- One side of a driven shin link on a skiing robot. The opposite side is screwed to the knee drive's hub, and those screws can only be reached through this one.
- Datum: the knee pivot's axis; the link hangs down from it.
- Pivot pin: 12 mm.
- Hub screws, on the far side: six M6 countersunk, heads 13.4 mm, on a 38 mm circle, the first level with the pivot.
- Between the two sides is a core, 56 mm wide, from 62 to 180 mm below the pivot. It has M5 threads at 19 mm either side of the middle, 68 and 174 mm down.
- A knee plate stands 7.5 mm outside the core's face, and 2.5 mm of that is needed for shims and collar.
- The neighbouring link closes to 61 mm between centre lines, onto a 5 mm pad.
- Load: 2 kN along the link at this side's pivot.
- Wet snow; two a year.

The knee plate leaves 5 mm for thickness, and the neighbouring link leaves 61 − 5 = 56 mm for width. So the bar is a 5 mm plate, 56 mm wide, with a round head about the pivot and a square end 180 mm down. I laser-cut it from 6061-T6, then bore and pocket it on the mill, and anodise it black.

Six 14 mm holes let the 13.4 mm screw heads and the key through. They leave 2 mm at the edge and 6 mm toward the pin's bore. Level with the pivot 16 mm of metal remains, or 80 mm², so 2 kN gives 25 MPa.

That is little, so the inner face is also pocketed between the core's screws: 46 mm wide, 86 mm long and 3.5 mm deep. The section there is still 10 × 5 + 46 × 1.5 = 119 mm².

Four countersunk M5 holes hold it to the core, with nothing standing out toward the knee plate.

CAD program (FreeCAD, mm):

```python
"""Shin access bar."""

"""The black side of a link. hub: "screws" on the drive's side, "access" opposite it."""

import math
import FreeCAD as App
import Part
from FreeCAD import Vector

CLEARANCE = {2.5: 2.9, 3: 3.4, 4: 4.5, 5: 5.5, 6: 6.6}
SUNK_HEAD = 2.24  # ISO 10642: head across, in diameters
LEAD = 0.5  # lead-in chamfer
HUB_PCD = 38
LINK_W = 56
BAR_T = 5
BAR_L = 180
SHIN_CORE_TOP, CORE_RIB, CORE_SCREW_X = 62, 12, 19
BAR_POCKET_W, BAR_POCKET_DEPTH, BAR_POCKET_END = 46, 3.5, 4  # in the bars' inner faces, between the core's ribs
ROOM_R = 6.5
ACCESS_D = 14
PIN_D = 12


def top(points, z):
    return [Vector(u, v, z) for u, v in points]


def polar(r, angle):
    return r * math.cos(math.radians(angle)), r * math.sin(math.radians(angle))


def ring(pcd, count):
    return [polar(pcd / 2, 360 * k / count) for k in range(count)]


def drill(shape, places, d, depth):
    return shape.cut([Part.makeCylinder(d / 2, depth, p - Vector(0, 0, depth)) for p in places])


def cone(shape, places, d, outer):
    h = (outer - d) / 2
    return shape.cut([Part.makeCone(d / 2, outer / 2, h, p - Vector(0, 0, h)) for p in places])


def sink(shape, places, size, depth):
    shape = drill(shape, places, CLEARANCE[size], depth)
    return cone(shape, places, CLEARANCE[size], SUNK_HEAD * size)


def seat(shape, places, d, depth, lead=LEAD):
    """An H7 bore with its lead-in."""
    shape = drill(shape, places, d, depth)
    return cone(shape, places, d, d + 2 * lead)


BAR_END_SCREW = CORE_RIB / 2 - BAR_L


def bar_screws(core_top):
    return [(u, v) for u in (-CORE_SCREW_X, CORE_SCREW_X) for v in (-core_top - CORE_RIB / 2, BAR_END_SCREW)]


def bar_pocket(core_top):
    v0 = CORE_RIB + BAR_POCKET_END - BAR_L
    v1 = -core_top - CORE_RIB - BAR_POCKET_END
    pocket = Part.makeBox(BAR_POCKET_W, v1 - v0, BAR_POCKET_DEPTH, Vector(-BAR_POCKET_W / 2, v0, 0))
    return pocket.makeFillet(ROOM_R, [e for e in pocket.Edges if e.BoundBox.ZLength > BAR_POCKET_DEPTH / 2])


core_top = SHIN_CORE_TOP

r = LINK_W / 2
sides = Part.makePolygon([Vector(-r, 0, 0), Vector(-r, -BAR_L, 0), Vector(r, -BAR_L, 0), Vector(r, 0, 0)])
end = Part.Arc(Vector(r, 0, 0), Vector(0, r, 0), Vector(-r, 0, 0)).toShape()
side = Part.Face(Part.Wire(sides.Edges + [end]))

part = side.extrude(Vector(0, 0, BAR_T))
part = part.cut(bar_pocket(core_top))
part = seat(part, top([(0, 0)], BAR_T), PIN_D, BAR_T)
part = sink(part, top(bar_screws(core_top), BAR_T), 5, BAR_T)
part = drill(part, top(ring(HUB_PCD, 6), BAR_T), ACCESS_D, BAR_T)

result = part
Part.show(result)
```
